Titrant leaves its bottle through this part, and dried air comes in. Datum: the bottle's axis and the upper face of its flat seal, 31 to 41 mm across.

Below, the bottle's mouth is 30 mm wide. Above, an open GL 45 cap presses your part down. Its aperture is 34 mm, and its thread leaves 42.5 mm clear, through which the part must pass.

The suction tube comes with an M6 fitting, whose grip is 10.6 mm across. It needs a flat-bottomed port 11 mm deep, threaded for 9.5, and presses the tube's 4.8 mm flare on the bottom. A 3 mm dip tube hangs from the same port by its own flare.

The drying tube has a 1 in 10 tapered stem, 10 mm at the mouth and 8 long, and a body 20 mm across above it. Both are fitted by hand. Aqueous oxidisers and acids, 5 to 40 °C; 3,000 a year.

PP stands the titrants and moulds well, and under a hand-tight cap it needs no glass fibre. The port's thread is tapped after moulding, so the mould needs no unscrewing core.

The disc is 41.5 mm across, which passes the cap's thread with 0.5 mm each side, and 3 mm thick.

Two things have to share the 34 mm aperture. The drying tube sits at x = -7, where its body just reaches the aperture's edge. The port sits at x = 9. Their 16 mm spacing leaves about 1 mm between the tube's body and the fitting's grip.

The port needs 11 mm of depth, so a 10 mm boss hangs into the bottle, with 2 mm of floor and a 3.2 mm hole for the dip tube. The tapered socket is open below to let air in, with a wall of 1.8 mm. Both clear the 30 mm mouth by about 1 mm.

CAD program (CadQuery, mm):

```python
"""Bottle head."""

import math
import cadquery as cq

DRAFT = 1
PIN_DRAFT = 0.6
PORT_THREAD = 6
PORT_DEPTH = 11
PORT_TAP = 9.5
TUBE_D = 3
TAPER = math.degrees(math.atan(1 / 20))  # laboratory joints, 1 in 10
SOCKET_DEEP = 8
BOTTLE_HEAD_D = 41.5
BOTTLE_PORT_X = 9
DRYER_X = -7
DRYER_SOCKET = 10


def lean(high, angle=DRAFT):
    return high * math.tan(math.radians(angle))


def peg(x, d, z0, z1, draft=0):
    """A round post or hole, d across at z0, that narrows by draft toward z1."""
    r0, r1 = d / 2, d / 2 - lean(abs(z1 - z0), draft)
    return (
        cq.Workplane("XZ", origin=(x, 0, 0))
        .polyline([(0, z0), (r0, z0), (r1, z1), (0, z1)])
        .close()
        .revolve(360, (0, 0, 0), (0, 1, 0))
    )


BOTTLE_HEAD_TOP = 3


def bottle_head_blank():
    """z = 0 is the face that bears on the seal."""
    top = BOTTLE_HEAD_TOP
    pin_d = PORT_THREAD - 1 + 2 * lean(PORT_DEPTH, PIN_DRAFT)
    return (
        peg(0, BOTTLE_HEAD_D, 0, top, DRAFT)
        .union(peg(BOTTLE_PORT_X, 10, 0, top - PORT_DEPTH - 2, DRAFT))
        .cut(peg(BOTTLE_PORT_X, pin_d, top, top - PORT_DEPTH, PIN_DRAFT))
        .cut(peg(BOTTLE_PORT_X, TUBE_D + 0.2, top - PORT_DEPTH - 2, top))
        .union(peg(DRYER_X, DRYER_SOCKET + 3.6, top, top - SOCKET_DEEP, TAPER))
        .cut(peg(DRYER_X, DRYER_SOCKET, top, top - SOCKET_DEEP, TAPER))
    )


# An M6 port, down from the top
result = bottle_head_blank().cut(
    peg(BOTTLE_PORT_X, PORT_THREAD, BOTTLE_HEAD_TOP, BOTTLE_HEAD_TOP - PORT_TAP)
)
```
